A tube covers the far end of a tool changer's sliding shaft. This part joins the tube to the turret carrier. Datum: the carrier's end face.
- Carrier: bore 90 mm, end face 109 mm across, four M5 threads on 100 mm. A bearing stands in the bore and begins 8 mm inside the datum. The joint can be undone and is oil-tight.
- Tube: mild steel, 86 mm outside, 3 mm wall, joined for good and oil-tight.
- Screw heads: 8.5 mm across; they must seat flat.
- A 75 mm lock nut turns on the axis and reaches 8 mm past the datum.
- The machine's plate is 55 mm from the axis.
- Load: the weight of the tube, its end and a breather. Oil mist inside, coolant outside.
- 300 a year.

The tube is mild steel and stays on for good, so welding is the simplest tight joint. The flange is therefore S235 too, turned from hollow bar.

The tube stands in a socket 86.3 mm across and 5 mm deep. Around its mouth runs a 2 mm bevel, where the seam lies flush. A raised seam would foul the screw heads: they begin 45.75 mm from the axis, and the bevel ends at 45.15 mm.

Welding can pull the ring slightly out of round. The spigot is therefore loose, 89.8 mm in a 90 mm bore, and an O-ring in its 7 mm length does the sealing. It ends 1 mm short of the bearing.

The 79 mm bore leaves 2 mm around the turning lock nut and still gives the tube a step to stand on. Outside, 109 mm matches the carrier and stays 0.5 mm inside the machine's plate. The rim is 11 mm thick.

The part in OpenSCAD (millimetres):

```openscad
// Tail flange. z = 0 is the spigot's inner end; the carrier's end face (the datum) lies at z = 7, and the tube points to +z.

$fn = 180;
eps = 0.01;

function bolt_circle(d, count, start = 0) =
    [for (k = [0 : count - 1]) let (a = start + 360 * k / count) d / 2 * [cos(a), sin(a)]];

CLEAR = 5.5;  // ISO 273 hole for M5
EDGE = 0.5;
GROOVE_W = 2.8;
GROOVE_DEEP = 1.55;
TAIL_BOLTS = bolt_circle(100, 4, 45);
TAIL_SPIGOT = 7;
TAIL_RIM = 11;
TUBE_SOCKET = 5;
WELD_BEVEL = 2;
TUBE_D = 86;

// Turned pieces are lists of steps [diameter, length], from z = 0 up.
TAIL_FLANGE = [[89.8, TAIL_SPIGOT], [109, TAIL_RIM]];
TAIL_FLANGE_BORE = [[79, TAIL_SPIGOT + TAIL_RIM - TUBE_SOCKET], [TUBE_D + 0.3, TUBE_SOCKET]];

// Half section (r, z), its outside edges chamfered.
module outline() {
    spigot = TAIL_FLANGE[0][0] / 2;
    rim = TAIL_FLANGE[1][0] / 2;
    bore = TAIL_FLANGE_BORE[0][0] / 2;
    socket = TAIL_FLANGE_BORE[1][0] / 2;
    shoulder = TAIL_FLANGE_BORE[0][1];
    top = TAIL_SPIGOT + TAIL_RIM;

    polygon([
        [spigot - EDGE, 0],
        [spigot, EDGE],
        [spigot, TAIL_SPIGOT],
        [rim - EDGE, TAIL_SPIGOT],
        [rim, TAIL_SPIGOT + EDGE],
        [rim, top - EDGE],
        [rim - EDGE, top],
        // the seam lies flush in this bevel, clear of the screws' heads
        [socket + WELD_BEVEL, top],
        [socket, top - WELD_BEVEL],
        [socket, shoulder],
        [bore + EDGE, shoulder],
        [bore, shoulder - EDGE],
        [bore, EDGE],
        [bore + EDGE, 0]
    ]);
}

// Section of the O-ring groove in the middle of the spigot.
module groove() {
    root = round(TAIL_FLANGE[0][0]) - 2 * GROOVE_DEEP;
    translate([root / 2, (TAIL_SPIGOT - GROOVE_W) / 2])
        square([2 * GROOVE_DEEP, GROOVE_W]);
}

difference() {
    rotate_extrude()
        difference() {
            outline();
            groove();
        }
    for (p = TAIL_BOLTS)
        translate([p[0], p[1], -eps])
            cylinder(d = CLEAR, h = TAIL_SPIGOT + TAIL_RIM + 2 * eps);
}
```
